To notice rain, a mower measures whether water bridges two bare metal contacts on its top deck. Each contact sits in a 3.1 mm hole through 6 mm of plastic, and the two holes are 9 mm apart. Below the deck's outer face, a sprung crimp receptacle for a 3 mm pin begins at 6.2 mm and is 4.2 mm deep; it is pushed on by hand. No water may pass the hole. The contact lives in rain, sun and fertiliser dust at a few volts, and 60,000 are used each year.

A bare contact in the rain must not corrode, so it is stainless 304, passivated after forming. That does not protect it from steady direct current: at a few volts, in water with fertiliser salts, the positive contact would pit. The mower must therefore measure in short pulses of alternating polarity, with no voltage between them. At 60,000 a year, heading it from 3 mm wire wastes almost no metal.

The head is 5.6 mm across and 2 mm high. It holds about 48 mm³, the volume of 6.8 mm of wire. That is 2.3 wire diameters, which can be upset in one blow without buckling. Two heads 9 mm apart leave 3.4 mm of deck between them, a gap that drops can bridge and that dries again.

The shank measures 3.06 mm in the 3.1 mm hole, which leaves a thin film for the adhesive that fixes and seals it. The underside of the head gives the adhesive a second, flat seat. The shank is 10 mm long, so 3.8 mm enters the receptacle, and its end tapers to 2.4 mm to spread the receptacle's spring.

The model, in CadQuery:

```python
"""Rain electrode."""

import cadquery as cq

ELECTRODE = [(0, -10), (1.2, -10), (1.53, -9.6), (1.53, 0), (2.8, 0), (2.8, 1.6), (2.4, 2), (0, 2)]  # (r, z)

result = cq.Workplane("XZ").polyline(ELECTRODE).close().revolve(360, (0, 0), (0, 1))
```
